A 16 kg battery pack is lowered into a sheet-metal cage and hangs between two guides, one on each side wall. Design the guide; the same part serves both sides of both cages, so 400 a year.

The cage's inner faces are 376 mm apart and the pack is 325 mm wide; leave 1 to 2 mm of play on each side. The pack's shoulders rest on the guide's upper edge and its spring latches catch under the lower one, 128 mm below. The wall is 2 mm thick. From the guide's centre it has 4.5 mm holes at 24 mm to either side, 52 mm up and 54 mm down. In a 2 g landing each guide carries 160 N. Operators drop packs in quickly, often slightly askew, with wet and dusty gloves.

The play fixes the depth: 376 − 2 x 24 = 328 mm between guides, so 1.5 mm a side. A solid block 24 mm deep would sink and warp in moulding, so I make a ribbed shell in glass-filled nylon, which also bears the rubbing of the packs.

It is 68 mm wide and 128 mm high. A closed face 2.5 mm thick lies toward the pack, and three pockets open toward the cage wall, leaving a rim 3 mm thick and two cross ribs, 1.2 mm thick at the wall and about 2 mm at the face. One degree of draft lets it leave a plain two-part mould.

At the top the face is bevelled, 10 mm deep over 30 mm, so that a pack set down askew slides into line. The lower edge stays square for the latches.

The face is closed because those latches slide down it. If the pockets opened toward the pack, any latch narrower than their 62 mm would spring out into them and snag on the ribs, and a pack dropped in quickly could stop short of its seat. Behind the bevel the face keeps its 2.5 mm, so the pockets are shallower there.

Four bosses run from the face to the wall, with blind pilot holes of about 3.6 mm for 4.2 x 16 mm thread-forming screws driven through the wall. The screws reach 14 mm into them. The upper holes are 15 mm deep, which leaves 2.3 mm of plastic under the bevel; the lower ones go on to 21 mm, since a solid stub there would sink the face. Each screw sees only 40 N, and no metal insert is needed.

The model, in CadQuery:

```python
"""Pack guide, lying on its back: the origin is its centre on the cage wall, y is up and z points to the pack."""

import cadquery as cq

STIFF_PILOT = 3.6
GUIDE_SIZE = (68, 128, 24)
FACE_T = 2.5  # closed toward the pack, whose latches slide down it
GUIDE_SCREWS = [(x, z) for x in (-24, 24) for z in (-54, 52)]

wide, high, deep = GUIDE_SIZE
outline = cq.Sketch().rect(wide, high).vertices().fillet(5)
part = cq.Workplane("XY").placeSketch(outline).extrude(deep, taper=1)

# open toward the cage wall; their ends follow the bevel
pocket_outlines = (
    cq.Sketch()
    .rarray(1, high / 3 - 1.6, 1, 3)
    .rect(wide - 6, high / 3 - 2.8)
    .reset()
    .vertices()
    .fillet(2)
)
under_face = (
    cq.Workplane("YZ")
    .polyline([(-high, -high), (high / 2 + 30, -high), (high / 2 + 30, deep - 20), (high / 2 - 30, deep), (-high, deep)])
    .close()
    .offset2D(-FACE_T, "intersection")
    .extrude(wide, both=True)
)
pockets = cq.Workplane("XY").placeSketch(pocket_outlines).extrude(deep, taper=1).intersect(under_face)
part = part.cut(pockets)

posts = cq.Workplane("XY").pushPoints(GUIDE_SCREWS).eachpoint(cq.Solid.makeCone(4, 4.4, deep - 1))
part = part.union(posts)

for x, y in GUIDE_SCREWS:
    depth = 15 if y > 0 else 21  # the bevel leaves less room at the top
    pilot = cq.Solid.makeCone(STIFF_PILOT / 2 + 0.1, STIFF_PILOT / 2 - 0.05, depth)
    part = part.cut(cq.Workplane(obj=pilot).translate((x, y, 0)))

bevel = (
    cq.Workplane("YZ")
    .polyline([(high / 2 - 30, deep), (high / 2, deep - 10), (high / 2, deep)])
    .close()
    .extrude(wide, both=True)
)
result = part.cut(bevel)
```
